- Holds the adjustable bolt that ends the downward stroke of an air-driven head.
- It sits on the front of an upright aluminium plate, 8 mm thick. Datum: the bolt's axis and the plate's lower edge.
- The bolt is M5 and upright, 6.5 mm in front of the plate. It is set by turning and held by a lock nut on top.
- The plate ends 5 mm to the right of the axis. To the left it runs on for 77 mm, and may be drilled and tapped.
- A guide rail on the plate, 17 to 29 mm left of the axis, ends 12 mm above the lower edge.
- The moving saddle passes 13 mm in front of the plate.
- Load: up to 155 N downward on the bolt, repeated with each stroke.
- 300 a year, indoors.

The bolt stands near the plate's edge, so the screws can only go to its left, and the load tries to twist the block. With M4 screws at 9 and 19 mm alone, the nearer one would carry about 295 N of shear. A third at 52 mm brings the highest share down to about 125 N. That is why the block is 63.5 mm long.

It is milled from 6061-T6 as a plain bar, 12 mm high and 12 mm deep. Its lower side is level with the plate's edge, so it just fits under the rail. Its depth leaves 1 mm to the saddle, and the screw heads are therefore sunk in counterbores.

The M5 thread runs through the full 12 mm. To its right, 3 mm of metal remain.

The part in build123d (millimetres):

```python
"""Stop block. Y is up and Z points forward; the origin is on the plate's front, at its lower edge, behind the bolt's axis."""

import math
from collections import namedtuple
from build123d import *

G18 = 9.728  # pipe thread G1/8
PITCH = {3: 0.5, 4: 0.7, 5: 0.8, 6: 1, 8: 1.25, G18: 0.907}
CLEARANCE = {3: 3.4, 4: 4.5, 5: 5.5, 6: 6.6, 8: 9}
COUNTERBORE = {3: (6.5, 3.2), 4: (8, 4.4), 5: (9.5, 5.2)}
DRILL_POINT, LEAD_IN = 140, 0.4
WAYS = {"+X": (1, 0, 0), "-X": (-1, 0, 0), "+Y": (0, 1, 0), "-Y": (0, -1, 0), "+Z": (0, 0, 1), "-Z": (0, 0, -1)}
Holes = namedtuple("Holes", "face level points d depth blind reamed tap counterbore countersink", defaults=(False, False, None, None, None))


def clear(face, level, points, m, depth, head=None):
    """Clearance holes for screws whose heads stand proud, or lie "bored" or "sunk"."""
    return Holes(face, level, points, CLEARANCE[m], depth, counterbore=COUNTERBORE[m] if head == "bored" else None, countersink=2.24 * m if head == "sunk" else None)


def tapped(face, level, points, m, depth, through=False, pitch=None, drilled=None, spot_face=None):
    pitch = pitch or PITCH[m]
    drilled = drilled or (depth if through else depth + 2.5 * pitch)
    return Holes(face, level, points, round(m - pitch + 0.01, 1), drilled, not through, tap=(m, pitch, depth), counterbore=spot_face)


def spots(face, level, points):
    """A place for each point of a face, with z out of that face."""
    k = "XYZ".index(face[1])
    return [Plane((*p[:k], level, *p[k:]), x_dir=WAYS["+Y" if k == 0 else "+X"], z_dir=WAYS[face]).location for p in points]


RAIL_H = 13
ROD_Z = RAIL_H / 2
STOP_BLOCK_X = (-58, 5.5)
STOP_BLOCK_H = 12
STOP_BLOCK_T = 12
STOP_BLOCK_SCREWS = [(-52, 6), (-19, 6), (-9, 6)]
STOP_BLOCK_HOLES = dict(plate=clear("+Z", STOP_BLOCK_T, STOP_BLOCK_SCREWS, 4, STOP_BLOCK_T, "bored"), stop=tapped("+Y", STOP_BLOCK_H, [(0, ROD_Z)], 5, STOP_BLOCK_H, through=True))


def block(xs, ys, zs, mode=Mode.ADD):
    """A box between two x, two y and two z; a single size lies about 0."""
    spans = [s if isinstance(s, tuple) else (-s / 2, s / 2) for s in (xs, ys, zs)]
    with Locations(tuple((a + b) / 2 for a, b in spans)):
        Box(*(abs(b - a) for a, b in spans), mode=mode)


def rod(d, z0, z1, mode=Mode.ADD):
    with Locations((0, 0, (z0 + z1) / 2)):
        Cylinder(d / 2, abs(z1 - z0), mode=mode)


def drill(holes):
    for h in holes.values():
        with Locations(*spots(*h[:3])):
            if h.depth:
                rod(h.d, -h.depth, 0, Mode.SUBTRACT)
            if h.blind:
                with Locations((0, 0, -h.depth)):
                    Cone(0, h.d / 2, h.d / 2 / math.tan(math.radians(DRILL_POINT / 2)), align=(Align.CENTER, Align.CENTER, Align.MAX), mode=Mode.SUBTRACT)
            if h.tap:
                rod(h.tap[0], -h.tap[2], 0, Mode.SUBTRACT)
            if h.counterbore:
                rod(h.counterbore[0], -h.counterbore[1], 0, Mode.SUBTRACT)
            if mouth := h.countersink or h.reamed and (h.counterbore or [h.d])[0] + 2 * LEAD_IN:
                Cone(0, mouth / 2, mouth / 2, align=(Align.CENTER, Align.CENTER, Align.MAX), mode=Mode.SUBTRACT)


with BuildPart() as stop:
    block(STOP_BLOCK_X, (0, STOP_BLOCK_H), (0, STOP_BLOCK_T))
    drill(STOP_BLOCK_HOLES)

result = stop.part
```
